- Joins a carrying grip to the end of an oval table holder. Two per holder, 40,000 a year.
- Datum: the oval's centre, and the table for heights.
- Wall: brass, 0.91 mm, outer radius 60 mm about a point 45 mm from the centre. It is plain from 98 to 109.5 mm up. Above that a bead juts out 4 mm.
- Hot dish: above 116 mm its collar reaches 114.5 mm from the centre.
- Grip: 80 mm long, painted, lying across the end. Its axis is 129 mm from the centre and 117.5 mm up. An M4 screw runs through it.
- Load: 50 N on the grip in any direction, possibly all at one end of it.
- Bare hands, hand washing, a bright finish.

One end of the grip may take the whole 50 N, so each arm must bear it alone. A level pull, square to the line from the eye to the outer rivet hole, is worst: the hole lies 42.7 mm in from the eye and 19.5 mm nearer the middle, so 47 mm away, and leaves 6.3 mm of the 9.5 mm height. Brass 2.66 mm thick then sees 50 x 47 / (6.3 x 2.66² / 6) = 316 MPa, still under half-hard brass's 360 or so, but with little to spare.

Both arms and the back are one U, so the eyes line up without a jig. A progressive die pierces, bends and cuts it off; inside bend radii are 2.7 mm, about one thickness. It is then tumbled and nickel plated.

The 9.5 mm height fits the plain border and passes just under the bead. The back hugs the wall over 50° and takes three rivets in 3.2 mm holes, the outer ones at ±21° to stop it pivoting. The arms run out level, then rise at 45° to the eyes. They stand 80.2 mm apart, which leaves 0.2 mm for the grip's paint; the screw draws that up.

The eyes are 145 mm from the centre, to keep bare hands off the hot dish. On the brief's axis, at 129 mm, the grip, 21 mm thick at its middle, would clear the collar by only 6 mm, and a finger needs about 20. At 145 mm the gap is 21 mm. The grip's designer is asked to move its axis out by the same 16 mm. The grip and its screw keep their shape, and the holder becomes 32 mm longer over its two grips.

CAD program (FreeCAD, mm):

```python
"""Bracket."""

import FreeCAD as App
import Part
from FreeCAD import Vector
from math import cos, radians, sin, tan

END_R = 60
END_X = 45  # the arc's centre
RIVET_HOLE = 3.2
ARM_T, ARM_W, ARM_Z, ARM_BEND_R = 2.66, 9.5, 104.2, 2.7
SADDLE_ANGLE, SADDLE_RUN_OUT, RIVET_ANGLE = 25, 4, 21  # its back lies on the band's curve, with three rivets
ARM_SWEEP_R, ARM_RISE = 20, 45
EYE_X, EYE_Z, EYE_D = 145, 117.5, 4.3  # far enough out for a finger between the grip and the hot dish
FORK_PLAY = 0.2  # room for the grip's paint; the nut draws it up
GRIP_L = 80
FORK, SADDLE_R = GRIP_L + FORK_PLAY, END_R + ARM_T / 2
SADDLE_COS, SADDLE_SIN = cos(radians(SADDLE_ANGLE)), sin(radians(SADDLE_ANGLE))
KINK = (
    END_X + SADDLE_R * SADDLE_COS - SADDLE_RUN_OUT * SADDLE_SIN,
    SADDLE_R * SADDLE_SIN + SADDLE_RUN_OUT * SADDLE_COS,
)
ELBOW = (KINK[0], (FORK + ARM_T) / 2)
SWEEP_X = EYE_X - (EYE_Z - ARM_Z) / tan(radians(ARM_RISE))  # where an arm turns upward

bend_r = ARM_BEND_R + ARM_T / 2
bend_x = ELBOW[0] + bend_r  # the centres of the bends at elbow and kink
elbow_y = ELBOW[1] - bend_r
kink_y = KINK[1] + bend_r * tan(radians(SADDLE_ANGLE / 2))


def filled_fork(r, saddle_r):
    """The fork's plan as a full block, with bends of radius r."""

    def on_bend(centre_y, angle):
        return Vector(bend_x - r * cos(radians(angle)), centre_y - r * sin(radians(angle)), 0)

    def opposite(point):
        return Vector(point.x, -point.y, 0)

    tip = Vector(EYE_X + ARM_W, elbow_y + r, 0)
    elbow_start, elbow_end = on_bend(elbow_y, -90), on_bend(elbow_y, 0)
    kink_start, kink_end = on_bend(kink_y, 0), on_bend(kink_y, SADDLE_ANGLE)
    saddle = Vector(END_X + saddle_r * SADDLE_COS, saddle_r * SADDLE_SIN, 0)

    arm = [
        Part.makeLine(tip, elbow_start),
        Part.Arc(elbow_start, on_bend(elbow_y, -45), elbow_end).toShape(),
        Part.makeLine(elbow_end, kink_start),
        Part.Arc(kink_start, on_bend(kink_y, SADDLE_ANGLE / 2), kink_end).toShape(),
        Part.makeLine(kink_end, saddle),
    ]
    back = Part.Arc(saddle, Vector(END_X + saddle_r, 0, 0), opposite(saddle)).toShape()
    opposite_arm = [edge.mirror(Vector(0, 0, 0), Vector(0, 1, 0)) for edge in reversed(arm)]
    plan = Part.Wire(arm + [back] + opposite_arm + [Part.makeLine(opposite(tip), tip)])
    return Part.Face(plan).extrude(Vector(0, 0, EYE_Z + ARM_W))


bracket = filled_fork(ARM_BEND_R + ARM_T, END_R).cut(filled_fork(ARM_BEND_R, END_R + ARM_T))

# the arms' side view
rise_cos, rise_sin = cos(radians(ARM_RISE)), sin(radians(ARM_RISE))
sweep_x = SWEEP_X - ARM_SWEEP_R * tan(radians(ARM_RISE / 2))
sweep_z = ARM_Z + ARM_SWEEP_R
half_w = ARM_W / 2
low_r, high_r = ARM_SWEEP_R + half_w, ARM_SWEEP_R - half_w


def side_point(x, z):
    return Vector(x, -GRIP_L, z)


def on_sweep(r, angle):
    return side_point(sweep_x + r * sin(radians(angle)), sweep_z - r * cos(radians(angle)))


low_start, low_end = on_sweep(low_r, 0), on_sweep(low_r, ARM_RISE)
high_start, high_end = on_sweep(high_r, ARM_RISE), on_sweep(high_r, 0)
eye_low = side_point(EYE_X + half_w * rise_sin, EYE_Z - half_w * rise_cos)
eye_tip = side_point(EYE_X + half_w * rise_cos, EYE_Z + half_w * rise_sin)
eye_high = side_point(EYE_X - half_w * rise_sin, EYE_Z + half_w * rise_cos)
back_low, back_high = side_point(END_X, ARM_Z - half_w), side_point(END_X, ARM_Z + half_w)
outline = Part.Wire([
    Part.makeLine(back_low, low_start),
    Part.Arc(low_start, on_sweep(low_r, ARM_RISE / 2), low_end).toShape(),
    Part.makeLine(low_end, eye_low),
    Part.Arc(eye_low, eye_tip, eye_high).toShape(),
    Part.makeLine(eye_high, high_start),
    Part.Arc(high_start, on_sweep(high_r, ARM_RISE / 2), high_end).toShape(),
    Part.makeLine(high_end, back_high),
    Part.makeLine(back_high, back_low),
])
side_view = Part.Face(outline).extrude(Vector(0, 2 * GRIP_L, 0))
eye = Part.makeCylinder(EYE_D / 2, 2 * GRIP_L, side_point(EYE_X, EYE_Z), Vector(0, 1, 0))
bracket = bracket.common(side_view).cut(eye)

for angle in (-RIVET_ANGLE, 0, RIVET_ANGLE):
    outward = Vector(cos(radians(angle)), sin(radians(angle)), 0)
    rivet = Part.makeCylinder(RIVET_HOLE / 2, END_R + 2 * ARM_T, Vector(END_X, 0, ARM_Z), outward)
    bracket = bracket.cut(rivet)

result = bracket
Part.show(result)
```
